- Covers the drives and 200 V cables of a robot's swinging outer arm.
- Datum: elbow axis, x forward, z above the table.
- Goes over a cast tray, underside at z = 188, from x = -53.5 to 204, 114 mm wide at the elbow and narrower toward the nose. The arm below ends at z = 182.
- Tallest of the drives inside: a brake at (70, 19), up to z = 296.
- A steel panel with lamp and sockets must stay in view: top at z = 321 to x = 61, then falling 20° to z = 297.
- M3 nuts in the panel: (51.5, ±22.5); (149.5, ±9); and at x = -13.5, z = 314, in side faces at y = ±28.5.
- A vertical shaft at x = 175 carries a Ø30 collar that comes down to z = 278.
- A cable conduit, 42 mm wide, rises from the elbow axis and leans back. The hood must lift off with it in place.
- Moulds open in two halves, without slides. 600 a year.

A shell of this shape is a moulding, and PC-ABS V0 is self-extinguishing round mains-voltage cables. The wall is 2.5 mm, and the hood measures about 271 × 123 × 145 mm. Two faces beside the conduit lean forward from x = 8, z = 294. Their inner side runs parallel to the outer, 2.8 mm further forward along x, which gives 2.5 mm. An inner side that starts on the same line as the outer leaves 1.8 mm at the top and 0.1 mm at the foot, which the plastic will not fill.

With no slides, everything must draw along z. The flanks lean inward all the way up from the rim, and the core forms the openings. Only the two side screw holes cannot draw, so they are drilled in a jig.

The panel shows through a window, 48 mm wide, at the bottom of a shallow well whose floor rests on the panel. To pass the conduit, the window runs on down the tail as an open slot, 49 mm wide at the top against the conduit's 42 mm. It widens downward by 1° a side. A separate cover, screwed to the panel's leg, closes it. Without that cover the 200 V cables behind it stay uncovered.

Round the shaft stands a neck, 39 mm outside, whose bore of about 34 mm lets the collar in with 2 mm all round. Six M3 screws hold the hood to the panel.

CAD program (build123d, mm):

```python
"""Hood."""

import functools
import math
from build123d import *

OUTER_ARM = 175
CLEAR = {3: 3.4, 4: 4.5, 5: 5.5, 8: 9}
DECK = 321
HOOD_Z, HOOD_WALL = 187.5, 2.5
HOOD_ROWS = [
    (8, 61.5, (59, 262), (51, 294), (48.5, 328), (31, 332.5)),
    (55, 59.5, (57, 258), (54, 270.5), (50.5, 321), (31, 326.5)),
    (105, 54.5, (52.4, 248), (51.5, 252), (48, 306), (30, 310)),
    (150, 47.5, (45.8, 236), (45.6, 238), (42.5, 286.5), (28, 290)),
    (185, 41, (39.6, 226), (39.5, 228), (37.5, 267.5), (25, 270.5)),
    (216, 34.5, (33.5, 216), (33.4, 218), (32, 248), (22, 250.5)),
]
HOOD_TAIL = [(HOOD_Z, 61.5, -58, 50), (262, 59, -55, 48), (294, 51, -45, 37), (305, 44, -40, 31), (311, 33, -32, 21)]  # z, half width, rear, corner
HOOD_NOSE = [(180, 213.2, 35), (212, 211.8, 34), (234, 208, 33.5), (262, 198.5, 33.2), (300, 178, 33), (340, 150, 32.5)]  # z, front, half width
HOOD_RIDGE = [(224, 208, 28.5), (244, 207.2, 28), (263, 202.5, 27.5), (288, 191, 26.5), (314, 174, 25.5)]  # z, front, half width
RIDGE_TOP = [(92, 314), (204, 284)]
NOSE_CROWN = 150  # radius of the nose in plan
NECK_D, NECK_STEP, NECK_TOP = 39, 302, 313
WELL_W, WELL_TO, WINDOW_W, WINDOW_FROM, HOOD_BLOCK = 57, 113, 48, -21.2, (62, -30.5)
TAIL_SLOT_W = WINDOW_W + 1
TAIL_SLOT_DRAFTS = (1, 3)
QUILL = (OUTER_ARM, 0)
PANEL_TONGUE_W = 30
PANEL_BROW = 61
PANEL_SLOPE = 20
PANEL_TONGUE_Z = 297
HOOD_SCREWS, HOOD_NECK_SCREWS, HOOD_SIDE_SCREW = [(51.5, s * 22.5) for s in (-1, 1)], [(149.5, s * 9) for s in (-1, 1)], (-13.5, 314)


def outline(points, radius=0):
    """A polygon with its corners rounded; a third number gives a corner its own radius."""
    corners = [Vector(p[0], p[1]) for p in points]
    turn = sum(a.cross(b).Z for a, b in zip(corners, corners[1:] + corners[:1]))
    with BuildSketch(mode=Mode.PRIVATE) as sketch:
        Polygon(*(corners if turn > 0 else corners[::-1]), align=None)
        for point, corner in zip(points, corners):
            if r := (point[2] if len(point) > 2 else radius):
                fillet(sketch.vertices().sort_by_distance(corner)[0], r)
    return sketch.sketch.face()


def oblong(x0, x1, y0, y1, radius=0):
    return outline([(x0, y0), (x1, y0), (x1, y1), (x0, y1)], radius)


def disc(diameter, at=(0, 0)):
    return Face(Wire.make_circle(diameter / 2, Plane(origin=at)))


def prism(faces, start, end, mode=Mode.ADD, plane=Plane.XY):
    faces = faces if isinstance(faces, list) else [faces]
    extrude([plane.offset(start) * face for face in faces], amount=end - start, dir=plane.z_dir, mode=mode)


def tapered(sections, mode=Mode.ADD, plane=Plane.XY, ruled=True):
    """A loft through (face, height) pairs."""
    loft([plane.offset(z) * face for face, z in sections], ruled=ruled, mode=mode)


def rounds(spots, diameter, start, end, mode=Mode.ADD, plane=Plane.XY):
    prism([disc(diameter, spot) for spot in spots], start, end, mode, plane)


def holes(spots, diameter, start, end, plane=Plane.XY):
    rounds(spots, diameter, start, end, Mode.SUBTRACT, plane)


def turned(profile, mode=Mode.ADD, at=(0, 0)):
    """A solid of revolution from (radius, z) points."""
    revolve(Pos(*at) * (Plane.XZ * outline(profile)), Axis((*at, 0), (0, 0, 1)), mode=mode)


SIDE = Plane(origin=(0, 0, 0), x_dir=(1, 0, 0), z_dir=(0, -1, 0))  # x and z, seen from -y


def crowned(rear, front, half, radius, flare=0):
    """A plan with a convex front, wider by flare at its rear."""
    side = front - NOSE_CROWN + math.sqrt(NOSE_CROWN**2 - half**2)
    with BuildSketch(mode=Mode.PRIVATE) as sketch:
        with BuildLine():
            ThreePointArc((side, -half), (front, 0), (side, half))
            Polyline((side, half), (rear, half + flare), (rear, -half - flare), (side, -half))
        make_face()
        fillet(sketch.vertices().group_by(Axis.X)[-1], radius)
    return sketch.sketch.face()


def hood_section(row, wall):
    x, rim, lower, upper, shoulder, crest = row
    drop = wall * math.hypot(1, x / 330)  # the roof falls toward the nose
    half = [(rim - wall, HOOD_Z, 0), (lower[0] - wall, lower[1], 0), (upper[0] - wall, upper[1], 0),
            (shoulder[0] - wall, shoulder[1] - drop, 4.5 - wall), (crest[0], crest[1] - drop, 0)]
    return outline(half + [(-y, z, r) for y, z, r in reversed(half)]), x


def panel_line(x):
    """Height of the panel's top face."""
    return DECK - max(x - PANEL_BROW, 0) * math.tan(math.radians(PANEL_SLOPE))


@functools.cache
def hood_tail(wall):
    """The round tail, and the block under the conduit."""
    joint, ear = HOOD_ROWS[0][0], HOOD_TAIL[2][0]

    def tail(row, front=joint, narrow=0):
        z, half, rear, radius = row
        lean = math.radians(70) * max(z - ear, 0) / (HOOD_TAIL[-1][0] - ear)  # the wall lies down toward the top
        inset = wall * math.cos(lean)
        corner, half = (rear + inset, half - inset, radius - inset), half - inset
        tip = [(front, s * (half - narrow)) for s in (1, -1) if narrow]
        return outline([corner, (joint, half), *tip, (joint, -half), (corner[0], -half, corner[2])]), z - wall * math.sin(lean)

    with BuildPart() as body:
        tapered([tail(row) for row in HOOD_TAIL[:3]])
        tapered([tail(row, joint + 18, 8) for row in HOOD_TAIL[2:]])
        half, rear = HOOD_BLOCK[0] / 2 - wall, HOOD_BLOCK[1] + wall
        tapered([(oblong(rear - 3, joint + 22, -half - 0.3, half + 0.3, 9 - wall), 300),
                 (oblong(rear + 1, joint + 22, -half + 0.1, half - 0.1, 7 - wall), DECK + HOOD_WALL - wall)])
    return body.part


@functools.cache
def hood_body(wall=0):
    joint, ear = HOOD_ROWS[0][0], HOOD_TAIL[2][0]
    with BuildPart() as body:
        # Flanks and roof, with the two creases that run out toward the nose
        tapered([hood_section(row, wall) for row in HOOD_ROWS], plane=Plane.YZ, ruled=False)
        tapered([(crowned(0, front - wall, half - wall, 7 - wall, 110), z) for z, front, half in HOOD_NOSE], Mode.INTERSECT, ruled=False)
        slant = 1.13 * wall  # the wall of the leaning rear faces, measured along x
        prism(outline([(joint + slant, ear), (joint + 22 + slant, 336), (joint - 1, 336), (joint - 1, ear)]), -70, 70, Mode.SUBTRACT, SIDE)
        add(hood_tail(wall))
        add(hood_ridge(wall))
        # Neck, and the pad for two screws behind it
        r = NECK_D / 2 - wall
        turned([(0, 266), (r + 6.3, 266), (r + 2.2, NECK_STEP - wall), (r + 0.2, NECK_STEP + 0.6 - wall), (r - 0.1, NECK_TOP),
                (0, NECK_TOP)], at=QUILL)
        half = PANEL_TONGUE_W / 2 + 3.2 - wall
        tapered([(oblong(140, 168, -half - 0.3, half + 0.3, 1), 288),
                 (oblong(141, 167, -half, half, 1), PANEL_TONGUE_Z + HOOD_WALL - wall)])
        # Well for the panel
        floor, half, front = HOOD_WALL - wall, WELL_W / 2 + wall, WELL_TO + wall
        with BuildPart(mode=Mode.SUBTRACT):
            prism(outline([(-40, DECK + floor), (PANEL_BROW + floor / 6, DECK + floor), (front + 2, panel_line(front + 2) + 1.07 * floor),
                           (front + 2, 340), (-40, 340)]), -40, 40, plane=SIDE)
            tapered([(oblong(-50, front, -half, half, 4 + wall), 300), (oblong(-50, front + 1.5, -half - 1.5, half + 1.5, 4 + wall), 341)],
                    Mode.INTERSECT)
    return body.part


@functools.cache
def hood_ridge(wall):
    """The raised middle of the nose."""
    with BuildPart() as ridge:
        tapered([(crowned(RIDGE_TOP[0][0] + 2, front - wall, half - wall, 5 - wall), z) for z, front, half in HOOD_RIDGE], ruled=False)
        prism(outline([*[(x, z - 1.04 * wall) for x, z in RIDGE_TOP], (RIDGE_TOP[-1][0], 320), (RIDGE_TOP[0][0], 320)]), -40, 40,
              Mode.SUBTRACT, SIDE)
        if not wall:
            roof = ridge.faces().sort_by(Axis.Z)[-1]
            fillet([e for e in roof.edges() if e.center().X > RIDGE_TOP[0][0] + 5], 2)
    return ridge.part


def hood_window():
    """The opening over the panel, with an ear for each screw."""
    (x, y), half = HOOD_SCREWS[1], WINDOW_W / 2
    edge = [(WELL_TO - 2, half, 4), (x + 7, half, 1), (x + 3, y - 3.8, 2.5), (x - 3, y - 3.8, 2.5), (x - 7, half, 1),
            (WINDOW_FROM, half, 0)]
    return outline(edge + [(a, -b, r) for a, b, r in reversed(edge)])


def drawn_back(half_outline, front):
    """A block through the tail, from x = front to the rear, where it is smaller by the draft; half_outline(inset) is its section."""
    rear = HOOD_TAIL[0][2] - 2
    inset = (front - rear) * math.tan(math.radians(TAIL_SLOT_DRAFTS[1]))
    with BuildPart(mode=Mode.PRIVATE) as block:
        tapered([(outline(half + [(-y, z) for y, z in reversed(half)]), x)
                 for half, x in ((half_outline(0), front), (half_outline(inset), rear))], plane=Plane.YZ)
    return block.part


def tail_slot(gap=0, top=DECK + 10):
    """With a gap, it gives the room for the tail cover."""
    def edge(z, inset):
        return TAIL_SLOT_W / 2 - gap - inset + (DECK - z) * math.tan(math.radians(TAIL_SLOT_DRAFTS[0])), z

    return drawn_back(lambda inset: [edge(HOOD_Z - 1, inset), edge(top - inset, inset)], WINDOW_FROM - gap)


@functools.cache
def hood_shell():
    """As moulded. Its flanks lean in all the way from the rim"""
    with BuildPart() as hood:
        add(hood_body())
        add(hood_body(HOOD_WALL), mode=Mode.SUBTRACT)
        add(hood_openings(), mode=Mode.SUBTRACT)
    return hood.part


@functools.cache
def hood_openings():
    with BuildPart() as openings:
        prism(hood_window(), panel_line(WELL_TO) - 1, DECK + 5)
        add(tail_slot())
        rounds(HOOD_SCREWS, CLEAR[3], DECK - 1, DECK + 5)
        rounds(HOOD_NECK_SCREWS, CLEAR[3], PANEL_TONGUE_Z - 1, PANEL_TONGUE_Z + 5)
    return openings.part


with BuildPart() as hood:
    add(hood_shell())
    holes([HOOD_SIDE_SCREW], CLEAR[3], -HOOD_BLOCK[0] / 2 - 1, HOOD_BLOCK[0] / 2 + 1, SIDE)

result = hood.part
```
